This piece closes a servo motor's front, carries the front bearing and bolts to the machine. Datum: mounting face, z = 0 on the axis, z into the motor; mm.

- Machine: 130 square; pilot 110 h7, 6 forward; four 9 holes on a 145 circle at 45°, for M8 socket heads on 16 washers
- Frame at z 18: 127 round, register 118.6 JS6, 4.5 deep; ribs 11.5 wide at ±33 on each side, reaching the square
- Frame threads: M6 at (59, 33) and every quarter turn; screw heads 6 high on 1.6 washers stay under the mounting face
- Bearing: 62 × 16 from z 2.5, with rubbing seals on both sides, sliding; spring washer 61.6 outside, 2.8 high, before it
- Rotating collar: 28
- Winding: 84 to 112.6 across, from z 9 rearward
- Loads: 1,200 N radial at the bearing, 23.3 N m
- Coolant splash; sealing ring in the frame's end; 20,000 a year

The bearing seat, pilot and frame spigot must share one axis, while the rest is ribs and pockets. That suits an A380 die casting, turned on both sides and painted with its fits masked.

A solid 12 mm plate would cast badly, so pockets from behind leave 5.5 mm of it and a 2.3 mm rim. Round seats 18 mm across keep the full 12 mm under the bolt washers, but for a 2.3 mm slot beside the neck.

The bearing sits in a hub with a 4 mm wall. Eight radial webs, 4 mm thick, stiffen the floor around it; they stop at z 6.5, 2.5 mm short of the winding. The spigot is 4 mm long, with 0.03 mm of play in the register.

Side pockets for the frame screws end at z 8.5: less 1.6 and 6 mm, the heads lie 0.9 mm under the face. The shaft hole is 28.6 mm, 0.3 mm clear all round.

The model, in CadQuery:

```python
"""Front flange."""

import math
import cadquery as cq

DRAFT = 1.5
CORE_DRAFT = 2
FIN_DRAFT = 1
STOCK = 0.5  # on faces that are machined
BLEND = 1
LEAD_IN = 0.5
BEARING_PLAY = 0.01  # H6 seats
SPIGOT_PLAY = 0.03  # js6 spigots in JS6 registers
CLEAR = {2: 2.2, 2.5: 2.9, 3: 3.4, 4: 4.5, 6: 6.6}
SQUARE = 130
CORNER_R = 20
ACROSS_CORNERS = round(math.sqrt(2) * (SQUARE - 2 * CORNER_R) + 2 * CORNER_R, 1)
PLATE_T = 12
PLATE_EDGE = 0.6  # rounds its back and the blocks on it
FLANGE_PARTING = 8.5  # also the screw pockets' floor: the heads stay 0.9 under the mounting face
FLANGE_L = 18
BOLT_CIRCLE = 145
BOLT_HOLE = 9
PILOT_D = 110
PILOT_H = 6
RECESS_D = 100
RECESS_FLOOR = -1.5
RECESS_STEP = -4
NOSE_D = 62
NOSE_H = 5.5
SEAL_SEAT_D = 45
SEAL_SEAT_DEPTH = 1.5
SHAFT_HOLE = 28.6
POCKET_W = 12
CORNER_HOLE_AT = (57.5, -45)
CORNER_HOLE_D = 3
CORNER_HOLE_DEPTH = 3
FLANGE_FLOOR = 2.5
FRONT_HUB_D = 70
FRONT_RELIEF_D = 51  # clears the inner ring
FRONT_RELIEF = -1
FRONT_WEB_T = 4  # radial webs
FRONT_WEB_TOP = 6.5  # 2.5 clear of the winding
BACK_WALL = 2.3  # round the pockets that core the plate from behind
BACK_POCKET_D = 127.4
BACK_FLOOR = 5.5
BACK_CORNER = 0.9
BOLT_SEAT_D = 18  # DIN 974-1, for an M8 socket head on its ISO 7089 washer, at the plate's full thickness
SEAT_SLOT = (2.3, 8)  # cored between that seat and the neck: width, degrees
FRAME_D = 127
RIB_AT = 33
RIB_W = 11.5
RIB_ROOT = 45
FRAME_SCREW_AT = (59, RIB_AT)
FRONT_BORE = 118.6
SPIGOT_L = 4
SPIGOT_ID = 114
FRONT_BEARING = (30, 62, 16, 1)
FRONT_BEARING_AT = 2.5
FRONT_SHOULDER = FRONT_BEARING_AT + FRONT_BEARING[2]
WAVE = (61.6, 52.3, 0.7, 2.8)  # outside, inside, sheet, working height; 4.5 high when free


def polar(radius, angle):
    return radius * math.cos(math.radians(angle)), radius * math.sin(math.radians(angle))


def pinwheel(x, y):
    """A place on one side, and its copies on the other three."""
    return [(x, y), (-y, x), (-x, -y), (y, -x)]


def lean(depth, angle=DRAFT):
    return depth * math.tan(math.radians(angle))


BOLTS = pinwheel(*polar(BOLT_CIRCLE / 2, 45))
FRAME_SCREWS = pinwheel(*FRAME_SCREW_AT)


def around(body, count):
    """Copies of a body, evenly spaced about the axis."""
    return [body.rotate((0, 0, 0), (0, 0, 1), 360 / count * i) for i in range(count)]


def outline(points):
    """A sketch through (x, y) or (x, y, corner radius)."""
    corners = [p[:2] for p in points]
    sketch = cq.Sketch().polygon([*corners, corners[0]])
    for x, y, radius in (p for p in points if len(p) == 3):
        sketch.reset().vertices(cq.selectors.NearestToPointSelector((x, y, 0))).fillet(radius)
    return sketch.reset()


def section(points):
    """Half a round piece, through (radius, z)."""
    return cq.Workplane("XZ").placeSketch(outline(points))


def cast_block(x0, x1, y0, y1, z0, z1, corner, angle):
    """A rounded block that narrows from z0 to z1."""
    base = cq.Sketch().rect(x1 - x0, y1 - y0).vertices().fillet(corner).reset()
    return cq.Workplane("XY", origin=((x0 + x1) / 2, (y0 + y1) / 2, z0)).placeSketch(base).extrude(z1 - z0, taper=angle)


def cast_pin(d, z0, z1, angle=CORE_DRAFT):
    """A boss or core pin, d across at z0, that narrows toward z1."""
    return section([(0, z0), (d / 2, z0), (d / 2 - lean(abs(z1 - z0), angle), z1), (0, z1)]).revolve()


def spigot_profile(bore, face, way):
    """From the joint face to the tip of a spigot that points along way."""
    r = (bore - SPIGOT_PLAY) / 2
    return [(r, face), (r, face + way * (SPIGOT_L - LEAD_IN)), (r - LEAD_IN, face + way * SPIGOT_L)]


FRONT_SEAT_R = (FRONT_BEARING[1] + BEARING_PLAY) / 2
WAVE_SEAT = FRONT_BEARING_AT - WAVE[3]
FLANGE_FACE = [(PILOT_D / 2 - LEAD_IN, -PILOT_H), (PILOT_D / 2 - 0.01, LEAD_IN - PILOT_H), (PILOT_D / 2 - 0.01, 0), (ACROSS_CORNERS / 2 + 1, 0)]
FLANGE_BORE = [(FRONT_SEAT_R + LEAD_IN, FRONT_SHOULDER), (FRONT_SEAT_R, FRONT_SHOULDER - LEAD_IN), (FRONT_SEAT_R, WAVE_SEAT), (FRONT_RELIEF_D / 2, WAVE_SEAT),
               (FRONT_RELIEF_D / 2, FRONT_RELIEF), (SHAFT_HOLE / 2, FRONT_RELIEF), (SHAFT_HOLE / 2, -NOSE_H)]


def flange_plate(z1):
    """The square with its round corners, drafted from the parting line to z1."""
    return cast_block(-SQUARE / 2, SQUARE / 2, -SQUARE / 2, SQUARE / 2, FLANGE_PARTING, z1, CORNER_R, FIN_DRAFT)


def flange_rib():
    """A block on the neck that continues one of the frame's ribs."""
    top, root, foot = RIB_W / 2 - lean(STOCK), RIB_W / 2 + lean(FLANGE_L - PLATE_T), RIB_W / 2 + 3
    side = [(foot, FLANGE_PARTING), (foot, PLATE_T), (root, PLATE_T, 2), (top, FLANGE_L + STOCK)]
    profile = outline([*side, *[(-p[0], *p[1:]) for p in side[::-1]]])
    return cq.Workplane("YZ", origin=(RIB_ROOT, 0, 0)).placeSketch(profile).extrude(SQUARE / 2 + 1 - RIB_ROOT)


def front_web():
    """A radial web between the hub and the spigot, with a round top."""
    x0, x1, z0 = FRONT_HUB_D / 2 - 1, SPIGOT_ID / 2 + 1, FLANGE_FLOOR - 1
    foot = FRONT_WEB_T / 2
    top = foot - lean(FRONT_WEB_TOP - z0, 3)
    profile = outline([(-foot, z0), (foot, z0), (top, FRONT_WEB_TOP, 1.2), (-top, FRONT_WEB_TOP, 1.2)])
    return cq.Workplane("YZ", origin=(x0, 0, 0)).placeSketch(profile).extrude(x1 - x0)


def back_pocket(y0, y1, top):
    """Cores the plate from behind, between its rim, the neck and a bolt's seat."""
    inside = SQUARE / 2 - BACK_WALL
    area = (
        cq.Sketch()
        .rect(2 * inside, 2 * inside)
        .vertices()
        .fillet(CORNER_R - BACK_WALL)
        .reset()
        .push([(RIB_AT + RIB_W / 2 + BACK_WALL + inside / 2, (y0 + y1) / 2)])
        .rect(inside, y1 - y0, mode="i")
        .reset()
        .circle(BACK_POCKET_D / 2, mode="s")
        .push([polar((BOLT_CIRCLE + BOLT_SEAT_D) / 2, 45)])
        .slot(BOLT_SEAT_D, BOLT_SEAT_D, 45, mode="s")
        .reset()
    )
    rounded = cq.Sketch()
    for face in area:
        for inner in face.outerWire().offset2D(-BACK_CORNER):
            for wire in inner.offset2D(BACK_CORNER):
                rounded.face(wire)
    return cq.Workplane("XY", origin=(0, 0, top)).placeSketch(rounded).extrude(BACK_FLOOR - top, taper=3)


def arc_slot(width, z):
    """The outline of the slot between a bolt's seat and the neck, at height z."""
    middle, span = (BACK_POCKET_D + SEAT_SLOT[0]) / 2, SEAT_SLOT[1]
    inner, outer = middle - width / 2, middle + width / 2
    start, end = 45 - span / 2, 45 + span / 2

    def tip(angle, way):
        (x, y), (dx, dy) = polar(middle, angle), polar(width / 2, angle + way * 90)
        return x + dx, y + dy

    return (
        cq.Workplane("XY", origin=(0, 0, z))
        .moveTo(*polar(outer, start))
        .threePointArc(polar(outer, 45), polar(outer, end))
        .threePointArc(tip(end, 1), polar(inner, end))
        .threePointArc(polar(inner, 45), polar(inner, start))
        .threePointArc(tip(start, -1), polar(outer, start))
        .close()
        .val()
    )


def seat_slot(top):
    """Keeps the casting thin where a bolt's seat meets the neck."""
    width = SEAT_SLOT[0]
    floor_width = width - 2 * lean(top - BACK_FLOOR, 3)
    return cq.Workplane(obj=cq.Solid.makeLoft([arc_slot(floor_width, BACK_FLOOR), arc_slot(width, top)], True))


def back_pockets():
    """On each side: beside both ribs, in the block on the rib without a frame screw, and round the bolt's seat in the corner."""
    near, far, top = RIB_AT - RIB_W / 2, RIB_AT + RIB_W / 2, PLATE_T + BLEND
    side = [back_pocket(0, near - BACK_WALL, top), back_pocket(BACK_WALL - near, 0, top), back_pocket(BACK_WALL - far, -BACK_WALL - near, FLANGE_L + STOCK), back_pocket(far + BACK_WALL, SQUARE / 2, top)]
    return [copy for pocket in (*side, seat_slot(top)) for copy in around(pocket, 4)]


def flange_casting():
    neck, tip, nose = FLANGE_L + STOCK, FLANGE_L + SPIGOT_L + STOCK, -PILOT_H - STOCK
    hub_end = FRONT_SHOULDER + STOCK
    casting = section([(0, FLANGE_PARTING), (ACROSS_CORNERS / 2 + 1, FLANGE_PARTING), (ACROSS_CORNERS / 2 + 1, PLATE_T), (FRAME_D / 2 + lean(neck - PLATE_T), PLATE_T, PLATE_EDGE), (FRAME_D / 2, neck),
                       (FRONT_BORE / 2 + STOCK + lean(SPIGOT_L), neck), (FRONT_BORE / 2 + STOCK, tip), (0, tip)]).revolve()
    for y in (RIB_AT, -RIB_AT):
        for rib in around(flange_rib().translate((0, y, 0)), 4):
            casting = casting.union(rib)
    casting = casting.intersect(flange_plate(tip + 1))
    rim = casting.faces().filter(lambda f: f.BoundingBox().zmin < PLATE_T - 1 < f.BoundingBox().zmax)
    casting = rim.edges().filter(lambda e: PLATE_T - 0.01 < e.Center().z < FLANGE_L).fillet(PLATE_EDGE)
    casting = casting.union(flange_plate(-STOCK))
    casting = casting.union(cast_pin(PILOT_D + 2 * (STOCK + lean(PILOT_H)), -STOCK, nose))
    casting = casting.cut(
        section([(0, nose), (RECESS_D / 2, nose), (RECESS_D / 2 - 0.4, RECESS_FLOOR, 1.5), (FRONT_HUB_D / 2 + 5, RECESS_FLOOR, 3), (FRONT_HUB_D / 2 + 1, RECESS_STEP, 3),
                 (NOSE_D / 2 + 0.2, RECESS_STEP, 0.8), (NOSE_D / 2, -NOSE_H - STOCK), (0, -NOSE_H - STOCK)]).revolve()
    )
    # room for the coil ends, and the cored bearing seat
    seat, shaft = FRONT_SEAT_R - STOCK, SHAFT_HOLE / 2 - STOCK
    hollow = casting.cut(
        section([(0, tip), (SPIGOT_ID / 2 + 0.2, tip), (SPIGOT_ID / 2 + 0.2 - lean(tip - FLANGE_FLOOR, CORE_DRAFT), FLANGE_FLOOR, 3), (FRONT_HUB_D / 2 + lean(hub_end - FLANGE_FLOOR, CORE_DRAFT), FLANGE_FLOOR, 2),
                 (FRONT_HUB_D / 2, hub_end), (seat, hub_end), (seat - lean(hub_end - WAVE_SEAT), WAVE_SEAT + STOCK), (shaft - 0.3, WAVE_SEAT + STOCK), (shaft, nose), (0, nose)]).revolve()
    )
    webs, *others = around(front_web(), 8)
    for web in others:
        webs = webs.union(web)

    def at_joint(edge):
        """Whether an edge runs where a web meets the casting."""
        middle = cq.Vertex.makeVertex(*edge.positionAt(0.5).toTuple())
        return all(body.val().distance(middle) < 0.001 for body in (webs, hollow))

    casting = hollow.union(webs).edges().filter(at_joint).fillet(BLEND)
    x, y = FRAME_SCREW_AT
    screw_pocket = cast_block(x - POCKET_W / 2 - 0.3, SQUARE / 2 + POCKET_W, y - POCKET_W / 2 - 0.3, y + POCKET_W / 2 + 0.3, -STOCK, FLANGE_PARTING, POCKET_W / 2 + 0.2, CORE_DRAFT)
    for pocket in around(screw_pocket, 4):
        casting = casting.cut(pocket)
    for places, pin in (
        (pinwheel(*CORNER_HOLE_AT), cast_pin(CORNER_HOLE_D + 0.1, -STOCK, CORNER_HOLE_DEPTH, 3)),
        (BOLTS, cast_pin(BOLT_HOLE - STOCK, -STOCK, PLATE_T)),
        (FRAME_SCREWS, cast_pin(CLEAR[6] + 2 * lean(neck - FLANGE_PARTING, CORE_DRAFT), neck, FLANGE_PARTING)),
    ):
        for x, y in places:
            casting = casting.cut(pin.translate((x, y, 0)))
    for pocket in back_pockets():
        casting = casting.cut(pocket)
    return casting


far, rear, front = ACROSS_CORNERS / 2 + 1, FLANGE_L + SPIGOT_L, -PILOT_H - 2
flange = (
    flange_casting()
    .cut(
        section([(0, SEAL_SEAT_DEPTH - NOSE_H), (SEAL_SEAT_D / 2, SEAL_SEAT_DEPTH - NOSE_H), (SEAL_SEAT_D / 2, -NOSE_H), (FRONT_HUB_D / 2, -NOSE_H), (FRONT_HUB_D / 2, -PILOT_H),
                 *FLANGE_FACE, (far, front), (0, front)]).revolve()
    )
    .cut(
        section([(far, rear + 2), (far, FLANGE_L), *spigot_profile(FRONT_BORE, FLANGE_L, 1), (FRONT_HUB_D / 2 + 1, rear), (FRONT_HUB_D / 2 + 1, FRONT_SHOULDER),
                 *FLANGE_BORE, (0, -NOSE_H), (0, rear + 2)]).revolve()
    )
    .cut(cq.Workplane("XY", origin=(0, 0, front)).pushPoints(BOLTS).circle(BOLT_HOLE / 2).extrude(rear - front))
)

result = flange
```
